- Covers the screw on which a speaker's handle turns, and has to come off again for service without damage.
- Datum: outer face of the screw's head, z outward.
- Screw head: 9.5 mm diameter, 1 mm thick, edges rounded 0.3. It stands still while the handle turns.
- The head sits in a round recess of the handle, 13.5 mm in diameter. The recess floor is at z -2.7 and the handle's outer face at z +1.
- The handle moves outward by 0.3 mm as it turns. The cap mustn't rub on it or brake it.
- An O-ring of 9 mm outside diameter lies under the head, from z -1 to -2.7.
- Splashed with pool water; handled daily.
- 100,000 a year.

The only thing here that stands still is the screw's head, so the cap holds on to that and stays clear of the handle. A disc 1 mm thick fills the recess flush. At 13.2 mm diameter it leaves a gap of 0.15 all round, enough to turn freely. It isn't enough to get the cap off again: a blade of 0.1 goes in, but can't tilt far enough to catch behind the disc, so a plain disc wouldn't come off without damage. The disc's rim therefore has a notch 3 mm wide and 0.8 deep, right through its thickness. That leaves 0.95 to the recess wall, where a small hook goes in, slides sideways behind the disc and lifts it.

Behind it a skirt, 9.5 mm inside and 11.5 outside, goes over the head. A round bead near its end reaches 0.2 mm inward and snaps behind the head's rounded edge. The skirt stops at z -1.8, so 0.6 mm remains to the recess floor even when the handle has moved out.

The bead stretches by 0.2 / 4.55 = 4.4 % as it passes the head, and again when it strips off the mould's core. PP bears that repeatedly, and it lets me injection mould the cap without a collapsing core.

CAD program (OpenSCAD, mm):

```openscad
// Pivot cap. Lies on the screw's head at z = 0.

$fn = 96;

CAP_D = 13.5;
CAP_GAP = 0.15;
CAP_T = 1;
CAP_SKIRT = 1.8;
CAP_BEAD_Z = 1.25;
CAP_BEAD_R = 0.45;
CAP_SNAP = 0.2;
PIVOT_HEAD_D = 9.5;
NOTCH_W = 3;  // lets a hook in behind the disc, to lift the cap off
NOTCH_DEEP = 0.8;

cap_r = CAP_D / 2 - CAP_GAP;
head_r = PIVOT_HEAD_D / 2;

module notch() {
    translate([0, cap_r, 0])  // stops just outside the skirt
        cube([NOTCH_W, 2 * NOTCH_DEEP, 4 * CAP_T], center = true);
}

module profile() {
    polygon([
        [0, 0],
        [head_r, 0],
        [head_r, -CAP_SKIRT],
        [head_r + CAP_T, -CAP_SKIRT],
        [head_r + CAP_T, 0],
        [cap_r, 0],
        [cap_r, CAP_T - 0.2],
        [cap_r - 0.2, CAP_T],
        [0, CAP_T]
    ]);
    // a bead in its skirt snaps behind the head
    translate([head_r - CAP_SNAP + CAP_BEAD_R, -CAP_BEAD_Z])
        circle(r = CAP_BEAD_R);
}

difference() {
    rotate_extrude() profile();
    notch();
}
```
